- Front cover of a survey drone's fuselage. It comes off by hand, without tools, whenever the battery is changed.
- Datum: on the centre plane, where the fuselage's front face meets the flat top of the fixed chin.
- Fuselage face: 126 mm wide, its top 181 mm above the datum. A lip 1.2 mm thick, 4.5 mm inside the outline, stands 5 mm forward.
- Fuselage lug: M3 thread, upright, 11 mm ahead; its top is 164 mm up, with a ramp at the front.
- Chin: its edge runs to a point 136 mm ahead. A crossbar 2 mm thick, its top level with the datum, lies 96 to 103 mm ahead.
- Keep clear inside: battery 65 mm wide, to 83 mm ahead and 72 mm up (75 mm with its strap buckles); circuit boards 56 mm wide, to 49 mm ahead and 112 mm up.
- Air pressure 380 Pa, light rain, -10 to 40 °C.
- 40 a year.

The cover must hold at both ends, yet open with one hand. So it hooks under the crossbar and takes a single thumb screw at the top.

It is sintered in PA12 and painted: a double-curved shell with hook, boss and frames in one piece, without a mould. The skin is 0.8 mm. At 380 Pa the whole face sees only about 8 N, and that pushes it against the fuselage.

- **Hook:** 10 mm wide and 2.5 mm thick, with 0.3 mm of play under the bar and a sloped tip to find it. It overlaps the bar by 6 mm, so sliding the nose 8 mm forward frees both hook and lip.
- **Screw boss:** 9.6 mm across inside the skin, 9 mm where it stands out of it, and 14 mm high, standing on the lug. It gives the screw's head a flat seat on the sloping forehead. The 3.8 mm hole allows for scatter in where the nose stops.
- **Edges:** a 1.2 mm frame stiffens the rear edge and fits round the lip with 0.3 mm of play. A flange 3 mm wide stiffens the lower edge.

The part in CadQuery (millimetres):

```python
"""Nose. The battery's hatch: it hooks under the chin's bar, slides aft over the fuselage's lip, and takes one thumb screw on top.

y runs aft and z up. The brief's datum lies at x = 0, y = -15, z = 58.
"""

import math
import cadquery as cq

GAP = 0.3  # between shells that come apart
FAR = 600  # a cut that goes right through
M3_CLEAR = 3.4
TAIL_Z = 161
HULL_ROWS = [
    (-152, 2, 49, 55, 2, 2, 52),
    (-146, 11, 43, 76, 2, 2, 54),
    (-132, 22, 36, 114, 2.1, 2, 58),
    (-110, 35, 25, 157, 2.2, 2, 68),
    (-80, 48, 9, 196, 2.3, 2, 82),
    (-46, 58, 0, 223, 2.4, 2.1, 95),
    (-15, 63, 14, 239, 2.5, 2.6, 105),
    (25, 66, 38, 252, 2.5, 3.4, 112),
    (100, 70, 41, 261, 2.6, 4.2, 118),
    (200, 72, 41, 259, 2.6, 4.2, 125),
    (270, 66, 51, 249, 2.6, 3.8, 132),
    (350, 53, 73, 233, 2.4, 3.2, 142),
    (450, 36, 103, 209, 2.2, 2.6, 151),
    (540, 22, 131, 187, 2, 2.2, 158),
    (590, 14, 147, 175, 2, 2, TAIL_Z),
]
FAIRING_WALL = 0.8
FRAME = 1.2
NOSE_SEAM = -15
NOSE_STATIONS = [-152, -150.5, -148, -144, -139, -132, -123, -112, -99, -85, -71, -58, -46, -35, -25, NOSE_SEAM]
NOSE_LIP_INSET = 4.5
NOSE_SCREW_Y = -26
NOSE_LUG_TOP = 222
NOSE_SCREW_GRIP = 14
CHIN_SEAM, SEAM_FLANGE = 58, (3, 1.2)  # the nose lifts off the chin, which stays as the front foot
BRIDGE_Y, BRIDGE, HOOK_WIDTH, HOOK_THICK = -118, (7, 2), 10, 2.5  # the nose hooks under this bar of the chin


def slab(x0, x1, y0, y1, z0, z1):
    return cq.Workplane("XY").box(x1 - x0, y1 - y0, z1 - z0, centered=False).translate((x0, y0, z0))


def steps(first, last, count):
    return [first + (last - first) * k / (count - 1) for k in range(count)]


def last_below(values, at):
    """The index of the last of these rising values that is not above at."""
    return sum(value <= at for value in values) - 1


def row_at(rows, at):
    """The row at any station, on curves that pass through the given rows and never overshoot them."""
    rates = [[(v - u) / (b[0] - a[0]) for u, v in zip(a, b)] for a, b in zip(rows, rows[1:])]
    slopes = [rates[0], *([2 * p * q / (p + q) if p * q > 0 else 0 for p, q in zip(a, b)] for a, b in zip(rates, rates[1:])), rates[-1]]
    k = min(max(last_below([row[0] for row in rows], at), 0), len(rows) - 2)
    span = rows[k + 1][0] - rows[k][0]
    t = (at - rows[k][0]) / span
    return tuple((1 + 2 * t) * (1 - t) ** 2 * a + t * t * (3 - 2 * t) * b + span * t * (1 - t) * ((1 - t) * p - t * q)
                 for a, b, p, q in zip(rows[k], rows[k + 1], slopes[k], slopes[k + 1]))


def curve(points, ways):
    return cq.Edge.makeSpline(points, tangents=ways, parameters=[float(k) for k in range(len(points))], scale=False)


def hull_half(y):
    """Points on the port half of the fuselage's section, evenly spaced from top to bottom."""
    _, half, z0, z1, above, below, mid = row_at(HULL_ROWS, y)
    fine = []
    for turn in steps(math.pi / 2, -math.pi / 2, 241):
        high, power = (z1 - mid, above) if turn > 0 else (mid - z0, below)
        reach = (abs(math.cos(turn)) ** power + abs(math.sin(turn)) ** power) ** (-1 / power)
        fine.append(cq.Vector(half * reach * math.cos(turn), y, mid + high * reach * math.sin(turn)))
    # Tight corners count as extra length, so that they get more points
    bends = [0, *(math.degrees((b - a).getAngle(c - b)) for a, b, c in zip(fine, fine[1:], fine[2:]))]
    run = [0]
    for a, b, bend in zip(fine, fine[1:], bends):
        run.append(run[-1] + (b - a).Length + bend * half / 100)
    spots = [(last_below(run, s), s) for s in steps(0, run[-1], 21)[1:-1]]
    return [fine[0], *(fine[i] + (fine[i + 1] - fine[i]) * ((s - run[i]) / (run[i + 1] - run[i])) for i, s in spots), fine[-1]]


def hull_section(y, wall=0, square=True):
    """The fuselage's outline at y, set in by wall: square to the skin, or else within the section."""
    points = hull_half(y)
    if wall:
        beside = [cq.Vector(-points[1].x, y, points[1].z), *points, cq.Vector(-points[-2].x, y, points[-2].z)]
        inward = [cq.Vector(b.z - a.z, 0, a.x - b.x).normalized() for a, b in zip(beside, beside[2:])]
        slopes = [(behind - p).dot(n) / 0.2 if square else 0 for p, behind, n in zip(points, hull_half(y + 0.2), inward)]
        points = [p + n * (wall * math.hypot(1, slope)) for p, n, slope in zip(points, inward, slopes)]
    ways = [cq.Vector((points[1] - points[0]).Length, 0, 0), cq.Vector(-(points[-1] - points[-2]).Length, 0, 0)]
    return cq.Wire.assembleEdges([curve(points, ways), curve([cq.Vector(-p.x, y, p.z) for p in points[::-1]], ways[::-1])])


def hull_x(y, z):
    """The fuselage's half width at this place."""
    _, half, z0, z1, above, below, mid = row_at(HULL_ROWS, y)
    high, power = (z1 - mid, above) if z > mid else (mid - z0, below)
    return half * (1 - (abs(z - mid) / high) ** power) ** (1 / power)


def hull(stations, wall=0):
    return cq.Workplane(obj=cq.Solid.makeLoft([hull_section(y, wall) for y in stations]))


def frame_windows(y, ring):
    """What is open in the frame at y: all inside its ring."""
    window = cq.Solid.extrudeLinear(hull_section(y, ring, square=False), [], cq.Vector(0, FRAME * 3, 0))
    return cq.Workplane(obj=window).translate((0, -FRAME * 1.5, 0))


def nose_room(wall):
    """The room in nose or chin, with a flange on each side of their seam."""
    (width, thick), stations = SEAM_FLANGE, [*NOSE_STATIONS[3:-1], NOSE_SEAM - FRAME]
    edge = [(hull_x(y, CHIN_SEAM) - width, y) for y in stations]
    flange = (
        cq.Workplane("XY")
        .workplane(offset=CHIN_SEAM - thick)
        .rect(FAR, FAR)
        .polyline([*edge, (edge[-1][0], 0), (-edge[-1][0], 0), *((-x, y) for x, y in edge[::-1])])
        .close()
        .extrude(2 * thick)
    )
    return hull(stations, wall).cut(flange)


nose_lug = cq.Workplane("XY", origin=(0, NOSE_SCREW_Y, NOSE_LUG_TOP))
stem, under = BRIDGE_Y - 1, CHIN_SEAM - BRIDGE[1] - GAP
room = (
    nose_room(FAIRING_WALL)
    .cut(nose_lug.circle(4.8).extrude(25))
    .cut(slab(-FAR, FAR, stem - HOOK_THICK, stem, CHIN_SEAM - 1, CHIN_SEAM + 6))
)

# the hook
tip = BRIDGE_Y + BRIDGE[0] - 1
hook = (
    cq.Workplane("YZ")
    .workplane(offset=-HOOK_WIDTH / 2)
    .polyline([
        (stem, CHIN_SEAM),
        (stem - HOOK_THICK, CHIN_SEAM),
        (stem - HOOK_THICK, under - HOOK_THICK),
        (tip, under - HOOK_THICK),
        (tip, under - 1.2),
        (tip - 2, under),
        (stem, under),
    ])
    .close()
    .extrude(HOOK_WIDTH)
)

result = (
    hull(NOSE_STATIONS)
    .cut(room)
    .cut(frame_windows(NOSE_SEAM, ring=NOSE_LIP_INSET - GAP))
    .cut(slab(-FAR, FAR, -FAR, FAR, -FAR, CHIN_SEAM))
    .union(hook)
    .union(nose_lug.circle(4.5).extrude(NOSE_SCREW_GRIP))
    .cut(nose_lug.circle(M3_CLEAR / 2 + 0.2).extrude(25))
)
```
